Design the cover over a satellite antenna on top of an underwater vehicle's mast: it must let radio waves through and keep the antenna dry at 3.0 MPa. It fits over a metal head with a 90 mm rim, whose upper face is the datum. Above that face the head is 77.3 mm in diameter to 7.3 mm, tapers to 75.9 mm at 9.3 mm and ends at 21.5 mm, with two O-rings of 2 mm cord between 10 and 18 mm. Three radial M3 threads lie 5 mm up, 120° apart. The antenna stands in a 50 mm pocket in the head's top and stays 1.5 mm below it. The yearly need is 12.

Metal would blind the antenna, so the cover is acetal, turned from bar in one piece with no joint in its roof. The bar must be copolymer: homopolymer bar is often porous along its middle, which here runs through the roof and could let water in.

The roof is 12 mm thick and rests on the head's top around the 50 mm pocket. Over that span the stress is 1.24 × 3.0 × (25/12)² = 16 MPa, about a quarter of acetal's yield, which leaves room for creep.

The outside matches the 90 mm rim. A 76 mm bore seals on the O-rings and leaves a 7 mm wall. Below it the mouth widens to 77.4 mm, and the three countersunk screw holes lie in that wider part. The O-rings pass them without being cut, then a 2 mm taper squeezes them. Sea pressure seats the cover, so the M3 screws only keep it on at the surface. The top edge is rounded by 2.5 mm.

CAD program (CadQuery, mm):

```python
"""Mast drum, the antenna's cover. It is drawn at its height on the vehicle: x runs forward and z up from the hull's axis,
so the brief's datum, the upper face of the head's rim, lies at z = 190.5."""

import math
import cadquery as cq

DRUM_D = 90
DRUM_RIM = 190.5
DRUM_TOP = 224
DRUM_SPIGOT_D = 76
DRUM_SPIGOT_TOP = 212
DRUM_SCREW_Z = 195.5
DRUM_MOUTH_D, DRUM_MOUTH_Z, DRUM_TAPER = 77.4, 198.2, 2  # a wider mouth, so that the screw holes pass the O-rings untouched
CLEARANCE = {3: 3.4, 4: 4.5, 5: 5.5, 6: 6.6}
SUNK_HEAD = 2.24  # ISO 10642, head over thread diameter

DRUM_PLACES = [
    cq.Plane(
        origin=(DRUM_D / 2 * math.cos(a), DRUM_D / 2 * math.sin(a), DRUM_SCREW_Z),
        xDir=(0, 0, 1),
        normal=(math.cos(a), math.sin(a), 0),
    )
    for a in (math.radians(30 + 120 * k) for k in range(3))
]

mouth, bore = DRUM_MOUTH_D / 2, DRUM_SPIGOT_D / 2
part = (
    cq.Workplane("XZ")
    .polyline([
        (mouth, DRUM_RIM + 0.5),
        (mouth + 0.5, DRUM_RIM),
        (DRUM_D / 2, DRUM_RIM),
        (DRUM_D / 2, DRUM_TOP),
        (0, DRUM_TOP),
        (0, DRUM_SPIGOT_TOP),
        (bore, DRUM_SPIGOT_TOP),
        (bore, DRUM_MOUTH_Z + DRUM_TAPER),
        (mouth, DRUM_MOUTH_Z),
    ])
    .close()
    .revolve(360, (0, 0, 0), (0, 1, 0))
    .faces(">Z").edges().fillet(2.5)
)
for place in DRUM_PLACES:
    part = part.copyWorkplane(cq.Workplane(place)).cskHole(CLEARANCE[3], SUNK_HEAD * 3 + 0.2, 90, depth=8)

result = part
```
